Behind the guard rings of a small quadcopter, a receiver antenna lies across the craft, and this piece carries it. The antenna is a bar 57 mm long, 4.6 mm thick where it can be held, about 14.4 mm either side of its middle. Its axis sits 16 mm behind and 3.5 mm below a datum at the tail screw, on the guard's top face. At the datum the piece is clamped under a standoff foot, 5.5 mm across and 0.6 mm thick, whose underside must sit 2.4 mm above the guard; the M2 screw is tightened to 0.04 N m. Below the guard's top, everything within 5 mm behind the screw is taken, as are circles of 30.8 mm radius centred 33.5 mm to each side and 14.5 mm forward, but for a hollow under their rims where the bar's ends lie. The antenna must go in without tools. 2,000 a year.

The antenna snaps in, so the loops must open and close without splitting; sintered PA12 does that. Each loop is 8 mm outside and 3.2 mm wide. Its bore is 4.45 mm, 0.15 mm under the bar, so it grips as drawn, and its mouth is 4.2 mm and faces down. Sintering can stray by about 0.3 mm: a bore of 4.75 mm would leave the bar loose, though a mouth of 4.5 mm would still keep it in. Try the antenna in the first prints, and correct the bore by what they show.

Two arms, 2.6 mm wide, spread from a central eye to the loops. They are 4.6 mm deep for stiffness, but only 3 mm near the eye, where their skirts are cut back for the guard's tail wall. They pass its rings with 1.2 mm to spare.

The eye is 3 mm thick with a 0.6 mm recess for the standoff's foot, which leaves the 2.4 mm asked for. At 0.04 N m the screw clamps with about 100 N, or 5 MPa under the foot, which is a gentle load for nylon.

The part in CadQuery (millimetres):

```python
"""Antenna holder. z is up and +y points to the tail; the datum at the tail screw, on the guard's top face, is at (0, 48, 21)."""

from math import sqrt
import cadquery as cq

MOTOR_XY = 33.5  # 95 across the diagonal
TAIL_Y = 48
PRINT_CLEAR = 2.3  # for M2 in printed pieces
MOTORS = {"front left": (1, -1), "rear left": (1, 1), "rear right": (-1, 1), "front right": (-1, -1)}
MOTOR_AT = [(sx * MOTOR_XY, sy * MOTOR_XY) for sx, sy in MOTORS.values()]
GUARD_TOP = 21
LIP_R = 30.8
WEB_X = 50.4
STANDOFF_L = 11
FLANGE_D, FLANGE_T = 5.5, 0.6  # the standoff's foot, which presses on the eye
TAIL_STANDOFF_L = 8.6  # its foot is sunk in the antenna holder and clamps it
HOLDER_T, HOLDER_EYE_D, HOLDER_ARM_W, HOLDER_SKIRT_Z, HOLDER_ELBOW_Y = STANDOFF_L - TAIL_STANDOFF_L + FLANGE_T, 7.4, 2.6, 19.4, 61
LOOP_X, LOOP_W, LOOP_D, LOOP_BORE = 14.4, 3.2, 8, 4.45  # 0.15 closer than the antenna, which they grip
LOOP_MOUTH = 4.2  # the antenna snaps in from below
ANTENNA_Y = 64
ANTENNA_Z = 17.5
ANTENNA_D = 4.6


def level(z):
    return cq.Workplane("XY", origin=(0, 0, z))


def belt(workplane, circles):
    """What a taut line round the circles (x, y, radius) encloses; they are listed anticlockwise."""
    touches = []
    for (ax, ay, ar), (bx, by, br) in zip(circles, circles[1:] + circles[:1]):
        way = cq.Vector(bx - ax, by - ay)
        lean = (ar - br) / way.Length
        out = way.normalized() * lean + cq.Vector(way.y, -way.x).normalized() * sqrt(1 - lean**2)
        touches.append((cq.Vector(ax, ay) + out * ar, cq.Vector(bx, by) + out * br))
    start = touches[0][0]
    path = workplane.moveTo(start.x, start.y)
    for (_, b), (c, _) in zip(touches, touches[1:] + touches[:1]):
        path = path.lineTo(b.x, b.y).tangentArcPoint((c.x, c.y), relative=False)
    return path.close()


def make_antenna_holder():
    top = GUARD_TOP + HOLDER_T
    arm = belt(
        level(HOLDER_SKIRT_Z),
        [(1.5, TAIL_Y + 2, HOLDER_ARM_W / 2), (LOOP_X, HOLDER_ELBOW_Y, HOLDER_ARM_W / 2)],
    ).extrude(top - HOLDER_SKIRT_Z)
    loop = belt(
        cq.Workplane("YZ", origin=(LOOP_X, 0, 0)),
        [(ANTENNA_Y, ANTENNA_Z, LOOP_D / 2), (HOLDER_ELBOW_Y + 1.5, top - 1, 1), (HOLDER_ELBOW_Y - 0.8, top - 0.6, 0.6)],
    ).extrude(LOOP_W / 2, both=True)

    antenna_at = (LOOP_X, ANTENNA_Y, ANTENNA_Z)
    bore = cq.Workplane("YZ", origin=antenna_at).circle(LOOP_BORE / 2).extrude(LOOP_W, both=True)
    mouth = (
        cq.Workplane("YZ", origin=antenna_at)
        .moveTo(ANTENNA_D / 2 + 0.3, -LOOP_D / 2)
        .lineTo(LOOP_MOUTH / 2, -2)
        .lineTo(LOOP_MOUTH / 2, 0)
        .lineTo(-LOOP_MOUTH / 2, 0)
        .lineTo(-LOOP_MOUTH / 2, -2)
        .lineTo(-ANTENNA_D / 2 - 0.3, -LOOP_D / 2)
        .close()
        .extrude(LOOP_W, both=True)
    )

    # the skirt clears the guard's lip and tail web
    lip = level(GUARD_TOP).pushPoints([MOTOR_AT[1]]).circle(LIP_R + 0.3).extrude(-LOOP_D)
    web = level(GUARD_TOP).rect(2 * MOTOR_XY, 2 * (WEB_X + 2.6)).extrude(-LOOP_D)

    eye = cq.Workplane("XY", origin=(0, TAIL_Y, GUARD_TOP)).circle(HOLDER_EYE_D / 2).extrude(HOLDER_T)
    return (
        arm.union(loop)
        .cut(bore)
        .cut(mouth)
        .cut(lip)
        .cut(web)
        .mirror("YZ", union=True)
        .union(eye)
        .copyWorkplane(cq.Workplane("XY", origin=(0, TAIL_Y, top)))
        .cboreHole(PRINT_CLEAR, FLANGE_D + 0.2, FLANGE_T)
    )


result = make_antenna_holder()
```
